A draw-wire encoder reads the height of a lift carriage. Design the piece that anchors the wire's end to the carriage's bracket.

Datum: the wire's axis, at the bracket's top face.
- The encoder's outlet is 713 mm above the datum with the carriage down. The carriage rises 700 mm.
- The wire ends in a swivel 22 mm high, with an M4 stud below it.
- At least 25 mm of wire must still be out at full lift.
- The bracket is 15 mm thick. An opening in it spans x ±15 mm and y −16 to +12 mm; two M4 threads are at x ±6 mm, y −26 mm.
- It must be fitted from above, with the wire already in reach.
- The wire pulls up with less than 20 N.
- 300 a year, indoors.

At full lift the outlet is only 13 mm above the bracket, less than the swivel's own height. The anchor therefore has to sit below the bracket: at least 22 + 25 − 13 = 34 mm down. I set it at 39 mm, which leaves 30 mm of wire out.

A Z-shaped strap of 2 mm DC01 reaches that point. It is laser cut and bent twice, then zinc plated. The upper tail lies on the bracket under two M4 screws, the web drops through the opening, and the foot carries the swivel's stud in a 4.5 mm hole.

The strap is 24 mm wide, 3 mm clear each side in the opening. Its foot spans y −14 to +8 mm, so the whole piece goes in from above with the swivel already on it.

The pull bends the foot over 12 mm: 20 × 12 / (19.5 × 2² / 6) = 18 MPa, even across the stud's hole. It bends the tail more, over the 26 mm from the wire to the screws: 20 × 26 / (15 × 2² / 6) = 52 MPa across their two holes. DC01 yields at 140 MPa or more, so the strap holds.

The part in CadQuery (millimetres):

```python
"""Wire strap. Holds the draw wire's end under the nut bracket, so that 30 mm of wire are still out at full lift; the origin is the wire's seat"""

import cadquery as cq

SHEET_T = 2
CARRIAGE_TOP = 319
STRAP_W = 24
STRAP_Z = 280
STRAP_WEB = -12
STRAP_SCREWS = [(x, -26) for x in (-6, 6)]
CLEAR = {3: 3.4, 4: 4.5, 5: 5.5, 6: 6.6, 8: 9, 12: 13}

t, web, top, tail = SHEET_T, STRAP_WEB, CARRIAGE_TOP - STRAP_Z, STRAP_SCREWS[0][1] - 6

strap = (
    cq.Workplane("YZ")
    .moveTo(8, 0)
    .lineTo(web + t, 0)
    .tangentArcPoint((web, t), relative=False)
    .lineTo(web, top - t)
    .tangentArcPoint((web - 2 * t, top + t), relative=False)
    .lineTo(tail, top + t)
    .lineTo(tail, top)
    .lineTo(web - 2 * t, top)
    .tangentArcPoint((web - t, top - t), relative=False)
    .lineTo(web - t, t)
    .tangentArcPoint((web + t, -t), relative=False)
    .lineTo(8, -t)
    .close()
    .extrude(STRAP_W / 2, both=True)
)

strap = (
    strap
    .copyWorkplane(cq.Workplane("XY"))
    .pushPoints([(0, 0)])
    .hole(CLEAR[4], t)
    .copyWorkplane(cq.Workplane("XY", origin=(0, 0, top + t)))
    .pushPoints(STRAP_SCREWS)
    .hole(CLEAR[4], t)
)

result = strap
```
